A welding robot stands on a steel table, and this piece lifts its foot clear of clamps and slag.

- Lift: 40 to 60 mm.
- Above: a round foot of 190 mm, 10 mm thick at its bolts. Four M8 × 25 screws come down through it on a 170 mm circle, at 45°, 135°, 225° and 315°. Two 8 × 12 mm pins, on the same circle at 90° and 270°, are pressed into this piece and stand 5.5 mm out of it.
- Below: the table has holes for four M10 bolts from underneath, on the same circle and at the same angles as the M8 screws.
- Load: an overturning moment of 510 N m in any direction, when the arm's brake catches.
- Surroundings: spatter, grinding dust, knocks from workpieces.
- Quantity: 1,500 a year.

M8 from above and M10 from below meet on the same four axes, so each pair shares one post. In a height of 50 mm, the drilled holes are 19 and 20.4 mm deep and leave over 10 mm solid between them. The moment pulls the worst bolt with 510 / (4 × 0.085 / 2) = 3 kN, which 15 mm of M8 engagement in cast aluminium bears easily.

Milling from solid would start with a 5 kg slab. At 1,500 a year a gravity die pays, with A356. The block is a box open below, with 6 mm walls and an 8 mm top. Walls have 2° of draft, and the posts get thinner toward the table, so that the core draws downward. Under each pin the top is thickened to 12 mm, which leaves 5.5 under the hole.

The block is 196 mm square at the table. Its top, inside a 1.2 mm chamfer, is still 190 mm wide, so the foot rests fully. Both faces are machined, and paint protects the rest.

The model, in FreeCAD:

```python
"""Riser block."""

import math
import FreeCAD as App
import Part
from FreeCAD import Vector

PITCH = {2: 0.4, 2.5: 0.45, 3: 0.5, 4: 0.7, 5: 0.8, 6: 1, 8: 1.25, 10: 1.5, 12: 1.75, 16: 1.5}
CORE = {2: 1.6, 2.5: 2.05, 3: 2.5, 4: 3.3, 5: 4.2, 6: 5, 8: 6.8, 10: 8.5, 12: 10.2, 16: 14.5}


def polar(r, angle):
    return r * math.cos(math.radians(angle)), r * math.sin(math.radians(angle))


def tan(angle):
    return math.tan(math.radians(angle))


RISER, RISER_H, RISER_ROUND, RISER_DRAFT, RISER_CHAMFER = 196, 50, 12, 2, 1.2
RISER_WALL, RISER_TOP, RISER_BOSS, TABLE_M, TABLE_TAP = 6, 8, 12, 10, 18
FOOT_BOLT_R = 85
FOOT_M = 8
FOOT_TAP = 17
FOOT_ANGLES = (45, 135, 225, 315)
FOOT_PIN, FOOT_PIN_ANGLES = 8, (90, 270)
FOOT_PIN_DEPTH = 6.5  # in the riser block

UP, DOWN = Vector(0, 0, 1), Vector(0, 0, -1)


def drill_depth(m, depth):
    return depth + 1.5 * PITCH[m] + 0.1


def tapped(m, depth, position, direction):
    """Blind threads that go from the position in the direction."""
    thread, core = (Part.makeCylinder(d / 2, h, position, direction) for d, h in ((m, depth), (CORE[m], drill_depth(m, depth))))
    return thread.fuse(core)


def around(r, angles, z=0):
    return [Vector(*polar(r, a), z) for a in angles]


def rounded_square(side, r, z):
    c = side / 2 - r
    corners = ((c, c), (-c, c), (-c, -c), (c, -c))
    arcs = [Part.makeCircle(r, Vector(x, y, z), UP, 90 * k, 90 * k + 90) for k, (x, y) in enumerate(corners)]
    edges = []
    for k, arc in enumerate(arcs):
        edges += [Part.makeLine(arcs[k - 1].Vertexes[-1].Point, arc.Vertexes[0].Point), arc]
    return Part.Wire(edges)


def drafted_box(side, r, height):
    """A box with round corners that narrows upwards."""
    inset = height * tan(RISER_DRAFT)
    return Part.makeLoft([rounded_square(side, r, 0), rounded_square(side - 2 * inset, r - inset, height)], True, True)


def top_edges(shape):
    return max(shape.Faces, key=lambda f: f.CenterOfMass.z).Edges


def pin_boss():
    """A boss that hangs 4 mm below the origin, with a hollow flank of radius 5."""
    a, b, c, d = Vector(0, 0, -4), Vector(FOOT_PIN - 1, 0, -4), Vector(FOOT_PIN + 3, 0, 0), Vector(0, 0, 0)
    sagitta = 5 - math.sqrt(5**2 - (c - b).Length ** 2 / 4)
    middle = (b + c) * 0.5 + Vector(-1, 0, 1) * (sagitta / math.sqrt(2))
    profile = Part.Wire([
        Part.makeLine(a, b),
        Part.Arc(b, middle, c).toShape(),
        Part.makeLine(c, d),
        Part.makeLine(d, a),
    ])
    return Part.Face(profile).revolve(Vector(0, 0, 0), UP, 360)


def riser_casting():
    """A drafted box, open below, with a boss under each bolt and pin."""
    hollow = drafted_box(RISER - 2 * RISER_WALL, RISER_ROUND - RISER_WALL, RISER_H - RISER_TOP)
    for p in around(FOOT_BOLT_R, FOOT_ANGLES, -2):
        hollow = hollow.cut(Part.makeCone(RISER_BOSS - 2, RISER_BOSS, RISER_H, p))
    hollow = hollow.makeFillet(3, top_edges(hollow))
    for p in around(FOOT_BOLT_R, FOOT_PIN_ANGLES, RISER_H - RISER_TOP):
        hollow = hollow.cut(pin_boss().translated(p))
    return drafted_box(RISER, RISER_ROUND, RISER_H).cut(hollow)


riser = riser_casting()
riser = riser.makeChamfer(RISER_CHAMFER, top_edges(riser))
for p in around(FOOT_BOLT_R, FOOT_ANGLES, RISER_H):
    riser = riser.cut(tapped(FOOT_M, FOOT_TAP, p, DOWN))
for p in around(FOOT_BOLT_R, FOOT_ANGLES):  # bolted from under the table
    riser = riser.cut(tapped(TABLE_M, TABLE_TAP, p, UP))
for p in around(FOOT_BOLT_R, FOOT_PIN_ANGLES, RISER_H):
    riser = riser.cut(Part.makeCylinder(FOOT_PIN / 2, FOOT_PIN_DEPTH, p, DOWN))

result = riser
Part.show(result)
```
